The lower shell of a robot's camera head closes the head from below and fixes it to the first body ring. Datum: the spine at that ring's wheel plane, x forward, z up.

- The ring has a pocket 40 mm wide and 40.6 mm high, from x = 14 to 18. On its floor stand a pilot, 8.4 mm wide, 16 mm high and 1.4 mm proud, and four 5 mm spacers on a 16 mm square that end at x = 16. A clamping plate, 25 mm square, presses from inside. A lead passes through the pilot.
- The upper shell, 58 × 54 mm outside with 2 mm walls, has no back wall and starts at x = 20.5. It meets this piece at z = 0 and ends it at x = 110. Its four posts, threaded M3 and 7.5 mm across, come down to z = −21 at x = 48 and 103, y = ±22.
- A transmitter above x = 38 gives off 1.5 W.

The head weighs about 0.25 kg with its load and gets knocked in rubble. Ten a year.

For ten a year I print it in PA12 powder. One side is open, so the loose powder falls out.

A spigot, 39 mm wide and 39.6 mm high, fills the ring's pocket with 0.5 mm of play on each side. Its floor is 2 mm thick, so it ends level with the spacers at x = 16. The holes are 5.3 mm for the 5 mm spacers, round a slot for pilot and lead. Behind the floor, a 29 × 29.6 mm recess takes the clamping plate.

The back wall is 2.5 mm and stands full height; the other walls are 2 mm. Two lips, 40 mm long and 2 mm high, locate the upper shell with 0.3 mm of play.

Four seats, 6 mm high, meet the posts at z = −21. Screws enter from below, with their heads sunk in 2.5 mm recesses away from the rubble. Four slots of 2 × 20 mm under the transmitter let cool air in.

The model, in CadQuery:

```python
"""Head base."""

import cadquery as cq

COLLAR_W = 36  # the collar is the first body ring
WALL = 2
FACE = COLLAR_W / 2
PLAY, RIB = 0.3, 1.5  # round printed seats; inner walls
WEB_FRONT = 14
BOLTS, M3_CLEAR = 16, 3.4
PILOT_HOLE = (16.4, 8.8, 2.2)
SPACER_D = 5
SERVO_W = 35.6
SERVO_H = 35.5
THIN = 1.5
SHIM = 0.5
CRADLE_H, CRADLE_W = SERVO_H + SHIM + 2 * THIN, SERVO_W + 1 + 2 * THIN  # the spigot's width and height, those of the servo cradle that fills this pocket in the other rings
POCKET_R = 4
HEAD_W, HEAD_H, HEAD_EDGE = 58, 54, 3
HEAD_BACK, HEAD_SEAM = 2.5, 110
LIP_X, LIP_SIZE, LIP_PLAY = 74, (40, 1.3, 2), 0.3  # locates the lid on the base
VENT, VENT_PITCH, VENTS, VENTS_X = (20, 2), 4.5, 4, 36  # in the floor; the air leaves by the lens and the collar
SEAT_H = 6
SINK_D = 6.2
SINK_H = 2.5
HEAD_POSTS = [(x, y) for x in (48, 103) for y in (-22, 22)]
UP = (True, True, False)
BOLT_SPOTS = [(x * BOLTS / 2, y * BOLTS / 2) for x in (-1, 1) for y in (-1, 1)]


def across(x):
    """The plane square to the spine at x, facing forward; its own x points left."""
    return cq.Workplane("YZ", origin=(x, 0, 0))


def rounded_block(start, end, width, height, radius):
    """A block along the spine from start to end, its long edges rounded."""
    return across(start).rect(width, height).extrude(end - start).edges("|X").fillet(radius)


def link_face(bolt_d, window=PILOT_HOLE):
    """The holes in the spigot's floor: a slot, and four round ones on a square."""
    length, width, radius = window
    slot = rounded_block(WEB_FRONT, WEB_FRONT + WALL, width, length, radius)
    bolts = across(WEB_FRONT).pushPoints(BOLT_SPOTS).circle(bolt_d / 2).extrude(WALL)
    return slot.union(bolts)


def head_skin(inset=0):
    """The head's outside, or with an inset the room inside it."""
    start = FACE + (HEAD_BACK if inset else 0)
    return rounded_block(start, HEAD_SEAM, HEAD_W - 2 * inset, HEAD_H - 2 * inset, HEAD_EDGE - inset)


def head_base_zone():
    """What belongs to the head's base: the back wall, and the lower half up to the seam behind the nose."""
    return (
        cq.Workplane("XZ")
        .polyline([(0, -HEAD_H), (HEAD_SEAM, -HEAD_H), (HEAD_SEAM, 0), (FACE + HEAD_BACK, 0), (FACE + HEAD_BACK, HEAD_H), (0, HEAD_H)])
        .close()
        .extrude(HEAD_W, both=True)
    )


floor = -HEAD_H / 2
base = head_skin().cut(head_skin(WALL)).intersect(head_base_zone())

# lips that locate the lid
ledges = (
    cq.Workplane("XY", origin=(0, 0, -LIP_SIZE[2]))
    .pushPoints([(LIP_X, side * (HEAD_W / 2 - WALL)) for side in (-1, 1)])
    .box(LIP_SIZE[0], 2 * (LIP_SIZE[1] + LIP_PLAY), LIP_SIZE[2], centered=UP)
)
lips = (
    cq.Workplane("XY")
    .pushPoints([(LIP_X, side * (HEAD_W / 2 - WALL - LIP_PLAY - LIP_SIZE[1] / 2)) for side in (-1, 1)])
    .box(*LIP_SIZE, centered=UP)
)
base = base.union(ledges).union(lips)

posts = cq.Workplane("XY", origin=(0, 0, floor)).pushPoints(HEAD_POSTS)
base = (
    base.union(posts.circle(SINK_D / 2 + RIB).extrude(SEAT_H))
    .cut(posts.circle(SINK_D / 2).extrude(SINK_H))
    .cut(posts.circle(M3_CLEAR / 2).extrude(SEAT_H))
)

vents = (
    cq.Workplane("XY", origin=(VENTS_X, 0, floor))
    .rarray(VENT_PITCH, 1, VENTS, 1)
    .rect(VENT[1], VENT[0])
    .extrude(WALL)
)
base = base.cut(vents)

# a hollow spigot fills the ring's pocket
spigot = rounded_block(WEB_FRONT, FACE, CRADLE_H, CRADLE_W, POCKET_R).faces("<X").edges().chamfer(0.5)
hollow = rounded_block(WEB_FRONT + WALL, FACE + HEAD_BACK, CRADLE_H - 10, CRADLE_W - 10, 3)
base = base.union(spigot).cut(hollow).cut(link_face(SPACER_D + PLAY))

result = base
```
